Polyester or polypropylene strap, 12.7 mm wide and 0.4 to 1.0 mm thick, must be held on a hardened flat plate against a rearward pull of 2.5 kN. The part that does this hangs on a 3.9 mm hinge pin, 5.7 mm above the plate when no strap is in, and is pressed down through the pin with about 4.3 kN on a 1 mm strap. The leg that carries the pin has two notches, 3 to 7.4 mm and 11.3 to 19 mm out from the end face of the shaft's bush; their roofs are 3.3 mm from the pin's centre, and beside them the leg reaches 3 mm below it. A small spring on the pin fills the inner 3.3 mm of the wider notch. The plate reaches 25 mm out, and at least 22 mm ahead of the pin and 15 mm behind it. The leg tilts as the strap's thickness changes; on a 0.4 mm strap it stands steeper, and the same pull presses with 6 to 9 kN, depending on the plate's friction. Dust is common, and 3,000 are wanted a year.

Because the leg tilts, the foot is free to hinge and lie flat on any thickness. Its 2.5 mm plate is 21 mm long and 23.8 mm wide, so the strap needn't be placed exactly. The last 1.8 mm of the heel sweeps up 1 mm where the strap leaves.

Smooth steel would slip, so crossed grooves at 1.2 and 1.5 mm pitch leave sharp points. About 128 of them stand on the strap. At an assumed 200 MPa for polyester, 4.3 kN sinks them about 0.26 mm into a 1 mm strap. In a 0.4 mm strap 6 to 9 kN sinks them 0.3 to 0.38 mm, almost through, so the foot as drawn can't be trusted to hold 2.5 kN there. That pull is 490 MPa in so thin a strap, about where polyester itself breaks. The tool's instructions must limit 0.4 mm polyester to 1 kN, which sinks the points about 0.21 mm. Thin polypropylene is softer and must be tested.

Two 4 mm ribs carry the hinge, rounded to 3 mm to turn under the notch roofs. The outer one sits beyond the spring. The pin presses on the lower side of their 4 mm holes, where the plate backs them.

The foot is investment cast in 42CrMo4, drilled and grooved, then hardened to 54 HRC to keep its points.

The part in CadQuery (millimetres):

```python
"""Gripper foot. The pin's centre line is the z axis, which points outward; the end face of the shaft's bush is at z = 25.
x points rearward, and y up from the plate."""

from math import asin, cos, degrees, radians, sin, tan
import cadquery as cq


def polar(r, angle, about=(0, 0)):
    return about[0] + r * cos(radians(angle)), about[1] + r * sin(radians(angle))


GRIPPER = (111, 25)
SOLE_Y = -52
PAD_TOP = 9
LEG_Y = (-49, -25.2)
HINGE = (-2.4, -9.3)
HINGE_D = 4
RIBS = (-41.8, -30.2)
PLATE_T = 1
FOOT_TOE, FOOT_FLAT, FOOT_HEEL, HEEL_RISE, FOOT_T = -14, 5.2, 7, 1, 2.5  # the heel sweeps up where the strap leaves, and clears the plate as the leg swings
RIB_W, RIB_R = 4, 3
ACROSS, ALONG, POINT = (1.2, 60, 17), (1.5, 90, 16), 0.02  # pitch, angle and count of the grooves that leave sharp points
FOOT_DROP = GRIPPER[1] + HINGE[1] - PAD_TOP - PLATE_T  # the empty foot lies flat on the plate


def level(y):
    """The plane at z = -y. This y, as in LEG_Y, SOLE_Y and RIBS, is a place along the pin, counted inward; it isn't the y that points up."""
    return cq.Workplane("XY", origin=(0, 0, -y))


def make_foot_blank(stock=0):
    """About its pin. The ribs enter the leg's notches."""
    top = FOOT_T - FOOT_DROP
    foot = (
        level(LEG_Y[1])
        .polyline([
            (FOOT_TOE, -FOOT_DROP - stock),
            (FOOT_FLAT - stock * (FOOT_HEEL - FOOT_FLAT) / HEEL_RISE, -FOOT_DROP - stock),
            (FOOT_HEEL, HEEL_RISE - FOOT_DROP),
            (FOOT_HEEL, top),
            (FOOT_TOE, top),
        ])
        .close()
        .extrude(LEG_Y[1] - LEG_Y[0])
        .edges("|Z and >Y")
        .fillet(0.5)
    )
    toe, toe_r = (FOOT_TOE + 3.2, 0), 2
    lean = 90 + degrees(asin((RIB_R - toe_r) / -toe[0]))  # direction square to the rib's sloping back
    for y in RIBS:
        rib = (
            level(y)
            .moveTo(RIB_R, top - 0.5)
            .lineTo(RIB_R, 0)
            .threePointArc(polar(RIB_R, lean / 2), polar(RIB_R, lean))
            .lineTo(*polar(toe_r, lean, toe))
            .threePointArc(polar(toe_r, (lean + 180) / 2, toe), (toe[0] - toe_r, 0))
            .lineTo(toe[0] - toe_r, top - 0.5)
            .close()
            .extrude(RIB_W / 2, both=True)
        )
        foot = foot.union(rib)
    # the feet of the ribs, inside the outline of the top face
    rib_feet = cq.selectors.BoxSelector(
        (FOOT_TOE + 1, top - 0.01, -LEG_Y[1] + 1),
        (RIB_R + 1, top + 0.01, -LEG_Y[0] - 1),
    )
    return foot.edges(rib_feet).fillet(0.5)


def groove_depth(pitch, angle):
    return (pitch - POINT) / 2 / tan(radians(angle / 2))


middle = ((FOOT_TOE + FOOT_FLAT) / 2, -FOOT_DROP, -sum(LEG_Y) / 2)
foot = make_foot_blank().cut(cq.Workplane("XY").circle(HINGE_D / 2).extrude(-SOLE_Y))
for (pitch, angle, count), x_dir, z_dir in ((ACROSS, (1, 0, 0), (0, 0, 1)), (ALONG, (0, 0, -1), (1, 0, 0))):
    grooves = cq.Workplane(cq.Plane(middle, x_dir, z_dir))
    for k in range(count):
        x = (k - (count - 1) / 2) * pitch
        grooves = (
            grooves.moveTo(x - (pitch - POINT) / 2, 0)
            .lineTo(x + (pitch - POINT) / 2, 0)
            .lineTo(x, groove_depth(pitch, angle))
            .close()
        )
    foot = foot.cut(grooves.extrude(LEG_Y[1] - LEG_Y[0], both=True))

result = foot
```
